Each suction cup on our sheet lifter needs a centre piece that joins it to a ball joint and leads its vacuum out sideways.

Datum is the top of the cup's steel disc, which is 8 mm thick and tapped M16 × 1.5 through its centre. Rubber 4 mm thick covers the disc outside a 45 mm opening, flat out to 132 mm; it should seal the joint. A lock nut 8 mm high goes on below the disc. The sheet comes up to 22 mm below datum.

Above, a 22 mm ball has its centre at +40 mm. A union nut, M30 × 1.5 with five turns of thread, holds it down. The hose fitting is G1/4 with 8 mm of thread and a round 19 mm collar; a hexagon key through its bore tightens it.

The joint carries up to 736 N at -60 to -80 kPa, among oil and dust. Keep it light. 1,200 a year.

Nearly everything here is round about one axis, so it is turned from 6061-T6, which keeps it light. Two flats are then milled, and the port is drilled and tapped.

- **Below:** an M16 × 1.5 spigot, 18 mm long, passes disc and lock nut and stays 4 mm off the sheet.
- **Seal:** a 44 mm seat stops on the steel. The 72 mm flange then stands 3.2 mm above it and squeezes the 4 mm rubber by 20%, however hard the hub is tightened.
- **Top:** the M30 × 1.5 thread takes the union nut. The ball lies in a drilled socket whose cone carries it with its centre at the hub's top face, 40 mm up.
- **Air:** an 8 mm bore rises from the spigot and meets the side port at 19 mm. About 2.4 mm of metal remains between port and socket, so the ball needs no seal.

The flats, 32 mm apart, take a spanner and give the hose fitting a flat face.

The model, in build123d:

```python
"""Cup hub."""

import math
from build123d import *

UP = (Align.CENTER, Align.CENTER, Align.MIN)
G14 = (13.16, 1.337)
RELIEF, RELIEF_DEEP = 2.5, 1.15  # run-out grooves of the M16 and M30 threads
EDGE = 0.5  # lead-in chamfer
SKIN = 4
HUB_M = 16
HUB_SPIGOT = 18
HUB_SEAT_D = 44
HUB_SQUEEZE = 0.8
HUB_FLANGE_D, HUB_FLANGE_Z, HUB_D, HUB_AF, HUB_BODY_Z, HUB_H = 72, 8, 38, 32, 29, 40
HUB_PORT_Z, HUB_PORT_CORE, HUB_PORT_TAP, HUB_AIRWAY, HUB_AIRWAY_Z = 19, 11.8, 9, 8, 20
BALL_D = 22
BALL_SEAT = 22.2
BALL_NUT_M = 30


def half_section(points):
    """The half section (radius, z) of a round piece."""
    with BuildSketch(Plane.XZ) as section:
        with BuildLine():
            Polyline(*points, close=True)
        make_face()
    return section.sketch


def chamfered(d, z0, z1, c=EDGE):
    """The outside of a plain round piece, with a lead-in at each end."""
    return [(d / 2 - c, z0), (d / 2, z0 + c), (d / 2, z1 - c), (d / 2 - c, z1)]


def drill_point(d):
    return d / 2 / math.tan(math.radians(59))


HUB_OUTSIDE = [*chamfered(HUB_M, -HUB_SPIGOT, 0, 1)[:2], (HUB_M / 2, -RELIEF), (HUB_M / 2 - RELIEF_DEEP, -RELIEF), (HUB_M / 2 - RELIEF_DEEP, 0), (HUB_SEAT_D / 2, 0), (HUB_SEAT_D / 2, SKIN - HUB_SQUEEZE),
               *chamfered(HUB_FLANGE_D, SKIN - HUB_SQUEEZE, HUB_FLANGE_Z, 1), (HUB_D / 2, HUB_FLANGE_Z), (HUB_D / 2, HUB_BODY_Z), (BALL_NUT_M / 2 - RELIEF_DEEP, HUB_BODY_Z),
               (BALL_NUT_M / 2 - RELIEF_DEEP, HUB_BODY_Z + RELIEF), (BALL_NUT_M / 2, HUB_BODY_Z + RELIEF), *chamfered(BALL_NUT_M, 0, HUB_H, 1)[2:]]
HUB_APEX = HUB_H - (BALL_D + 0.05) / 2 / math.sin(math.radians(59))

with BuildPart() as hub:
    socket = [(BALL_SEAT / 2, HUB_H), (BALL_SEAT / 2, HUB_APEX + drill_point(BALL_SEAT)), (0, HUB_APEX)]
    airway = [(0, HUB_AIRWAY_Z + drill_point(HUB_AIRWAY)), (HUB_AIRWAY / 2, HUB_AIRWAY_Z), (HUB_AIRWAY / 2, -HUB_SPIGOT)]
    revolve(half_section([*HUB_OUTSIDE, *socket, *airway]), Axis.Z)
    with Locations(*[(i * (HUB_AF + HUB_D) / 2, 0, HUB_FLANGE_Z) for i in (-1, 1)]):
        Box(HUB_D, HUB_D, HUB_H, align=UP, mode=Mode.SUBTRACT)  # spanner flats
    with Locations(Location((HUB_AF / 2, 0, HUB_PORT_Z), (0, 90, 0))):
        CounterBoreHole(HUB_PORT_CORE / 2, G14[0] / 2, HUB_PORT_TAP, HUB_AF / 2 - 1)

result = hub.part
```
